Three of these hold the shoulder drives of a picking robot, 450 a year in all.

Datum: shoulder axis; z from the arm's middle, y up.

- Reducer, fitted from behind: 85 mm pilot at z 42 to 63, 90 mm square flange against z 63, four M8 screws on 105 mm at 45°, body back to z 141.5.
- Motor plate: 99 mm wide, y -67.5 to 61.5, bearing at z 142; M5 screws at (±43, 55), (0, -56).
- Carrying plate above, underside at y 66, up to z 132: M8 screws at (x, z) = (50, 120), (0, 53), (0, 120), (-50, 53), (-50, 120); 6 mm dowels at (-25, 53), (-25, 120).
- Two 5 mm cables enter from above at x 25, z 100 to 116, and run back to the motor.
- The reducer's clamp screw, at x 15, z 131, is turned from below with the arm fitted.
- Cover behind, from z 154: M4 screws at (±56, 68), (±56, -12).
- Peak torque 135 N m; IP54.

Reducer pilot, flange seat and motor plate seat must line up, so I bore them in one set-up from the back of a 6061 block. A casting would still need nearly all of these faces machined.

The housing is 126 mm wide and 112 mm long, with a round bottom of 63 mm radius. The cavity is 94 mm square, which leaves 16 mm side walls and a 19 mm roof to carry the threads. In front, 21 mm of metal around the 85 H7 bore takes the reducer's screws; 135 N m puts about 640 N on each.

Behind the carrying plate the top rises from y 66 to y 75, so the cover's upper screws have metal round them. A slot through the roof leads the cables into a round groove along the cavity, above the reducer.

A hole from below reaches the clamp screw. Its mouth is threaded M8, so that a set screw closes it after use. The outside is anodised.

The model, in build123d:

```python
"""Drive housing."""

import math
from build123d import *

SHOULDER_R = 136
PITCH = {3: 0.5, 4: 0.7, 5: 0.8, 6: 1, 8: 1.25, 12: 1.75}
TAP_DRILL = {3: 2.5, 4: 3.3, 5: 4.2, 6: 5, 8: 6.8, 12: 10.2}
POINT = math.tan(math.radians(20)) / 2  # length of a 140 degree drill point, in diameters
LEAD_IN = 0.5
PLATE_Z = 66
WING_Y = (38, 132)
WING_SCREWS = [(86, 120), (136, 53), (136, 120), (186, 53), (186, 120)]
WING_DOWELS = [(161, 53), (161, 120)]
DOWEL_D, DOWEL_L = 6, 16
CHANNEL = [(111, 110), (90, 57)]
HOUSING_Z, HOUSING_W, HOUSING_H, HOUSING_ROUND = (42, 154), 126, 150, 7
ARC_Y = (HOUSING_W - HOUSING_H) / 2  # centre of the round bottom
STEP_Z = WING_Y[1] + 0.5
CAVITY_W, CAVITY_FILLET = 94, 11
MOTOR_PLATE_Z, MOTOR_PLATE_W, MOTOR_PLATE_TOP, MOTOR_PLATE_R, MOTOR_PLATE_ROUND = 142, 99, 61.5, 55.5, 8.5
MOTOR_PLATE_PLAY, MOTOR_PLATE_SCREWS = 0.5, [(-43, 55), (43, 55), (0, -56)]
GROOVE_AT, GROOVE_R = (SHOULDER_R - CHANNEL[0][0], 47), 13  # cable groove in the cavity's roof
WINDOW_Z, WINDOW_W = (100, 116), 20  # cable window under the plate
REDUCER_PILOT = 85
REDUCER_SEAT = 63
REDUCER_PCD = 105
CLAMP_Z = (124, 138)
CLAMP_SCREW = (15, 6)
ACCESS_THREAD = 14  # M8, under the clamp screw
COVER_SCREWS = [(x, y) for x in (-56, 56) for y in (68, ARC_Y)]
DOWN = (Align.CENTER, Align.CENTER, Align.MAX)


def sin(angle):
    return math.sin(math.radians(angle))


def cos(angle):
    return math.cos(math.radians(angle))


def turned(angle, x, y=0):
    return (x * cos(angle) - y * sin(angle), x * sin(angle) + y * cos(angle))


def ring_of(count, diameter, start=0):
    return [turned(start + 360 * k / count, diameter / 2) for k in range(count)]


ACCESS = Pos(CLAMP_SCREW[0], -HOUSING_H / 2, sum(CLAMP_Z) / 2) * Rot(90, 0, 0)


def lathe_section(*points):
    """Half section in (radius, z), to be revolved about Z."""
    with BuildSketch(Plane.XZ) as section:
        Polygon(*points, align=None)
    return section.sketch


def tapped(d, depth):
    """Blind tapped hole along -Z, drilled two pitches deeper."""
    core, floor = TAP_DRILL[d], depth + 2 * PITCH[d]
    with BuildPart() as hole:
        revolve(lathe_section((0, 0), (d / 2, 0), (d / 2, -depth), (core / 2, -depth), (core / 2, -floor), (0, -floor - POINT * core)), Axis.Z)
    return hole.part


def reamed(d, depth):
    """Blind H7 dowel hole along -Z, with its lead-in."""
    r, core = d / 2, d - 0.2
    with BuildPart() as hole:
        revolve(lathe_section((0, 0), (r + 0.3, 0), (r, -0.3), (r, -depth), (core / 2, -depth), (core / 2, -depth - 1), (0, -depth - 1 - POINT * core)), Axis.Z)
    return hole.part


def bored(d, depth, lead=LEAD_IN):
    """Flat-bottomed seat along -Z, with its lead-in."""
    with BuildPart() as hole:
        revolve(lathe_section((0, 0), (d / 2 + lead, 0), (d / 2, -lead), (d / 2, -depth), (0, -depth)), Axis.Z)
    return hole.part


def slot(a, b, width):
    with BuildSketch() as outline:
        SlotCenterPoint(((a[0] + b[0]) / 2, (a[1] + b[1]) / 2), b, width)
    return outline.sketch


def shield(inset=0, corner=HOUSING_ROUND):
    """Outline of housing and motor cover: flat top, straight sides, round bottom."""
    x, y = HOUSING_W / 2 - inset, HOUSING_H / 2 - inset
    with BuildSketch() as outline:
        with BuildLine():
            Polyline((x, ARC_Y), (x, y), (-x, y), (-x, ARC_Y))
            ThreePointArc((-x, ARC_Y), (0, -y), (x, ARC_Y))
        make_face()
        if corner:
            fillet(outline.vertices().group_by(Axis.Y)[-1], corner)
    return outline.sketch


def cavity_outline():
    with BuildSketch() as outline:
        RectangleRounded(CAVITY_W, CAVITY_W, CAVITY_FILLET)
        with Locations(GROOVE_AT):
            Circle(GROOVE_R)
    return outline.sketch


def motor_plate_outline(play=0):
    x, r = MOTOR_PLATE_W / 2 + play, MOTOR_PLATE_R + play
    knee = ARC_Y - math.sqrt(r**2 - x**2)
    with BuildSketch() as outline:
        with BuildLine():
            Polyline((x, knee), (x, MOTOR_PLATE_TOP + play), (-x, MOTOR_PLATE_TOP + play), (-x, knee))
            ThreePointArc((-x, knee), (0, ARC_Y - r), (x, knee))
        make_face()
        fillet(outline.vertices(), MOTOR_PLATE_ROUND + play)
    return outline.sketch


def on_housing_top(points):
    return [Pos(SHOULDER_R - x, PLATE_Z, y) * Rot(-90, 0, 0) for x, y in points]


front, back = HOUSING_Z
over_cavity = WING_SCREWS[2]
with BuildPart() as housing:
    extrude(Plane.XY.offset(front) * shield(), amount=back - front)
    with Locations((0, PLATE_Z, STEP_Z)):  # seat for the plate's wing
        Box(HOUSING_W, HOUSING_H, STEP_Z, align=(Align.CENTER, Align.MIN, Align.MAX), mode=Mode.SUBTRACT)
    extrude(Plane.XY.offset(back) * cavity_outline(), amount=REDUCER_SEAT - back, mode=Mode.SUBTRACT)
    extrude(Plane.XY.offset(MOTOR_PLATE_Z) * motor_plate_outline(MOTOR_PLATE_PLAY), amount=back - MOTOR_PLATE_Z, mode=Mode.SUBTRACT)
    with Locations(*[(*p, MOTOR_PLATE_Z) for p in MOTOR_PLATE_SCREWS]):
        add(tapped(5, 12), mode=Mode.SUBTRACT)
    with Locations((0, 0, REDUCER_SEAT)):
        add(bored(REDUCER_PILOT, REDUCER_SEAT - front), mode=Mode.SUBTRACT)  # H7
        with Locations(*ring_of(4, REDUCER_PCD, 45)):
            add(tapped(8, 14), mode=Mode.SUBTRACT)
    with Locations(*[(*p, back) for p in COVER_SCREWS]):
        add(tapped(4, 9), mode=Mode.SUBTRACT)
    with Locations(*on_housing_top([p for p in WING_SCREWS if p != over_cavity])):
        add(tapped(8, 14), mode=Mode.SUBTRACT)
    with Locations(*on_housing_top([over_cavity])):
        Cylinder(8 / 2, PLATE_Z - CAVITY_W / 2, align=DOWN, mode=Mode.SUBTRACT)
    with Locations(*on_housing_top(WING_DOWELS)):
        add(reamed(DOWEL_D, DOWEL_L / 2), mode=Mode.SUBTRACT)
    with Locations(ACCESS):  # a key reaches the clamp screw, so that a motor is changed with reducer and arm in place
        CounterBoreHole(TAP_DRILL[8] / 2, 8 / 2, ACCESS_THREAD, depth=HOUSING_H / 2)
    window = slot(*[(GROOVE_AT[0], z) for z in WINDOW_Z], WINDOW_W)
    extrude(Plane.XZ.offset(-PLATE_Z) * window, amount=PLATE_Z - CAVITY_W / 2, mode=Mode.SUBTRACT)

result = housing.part
```
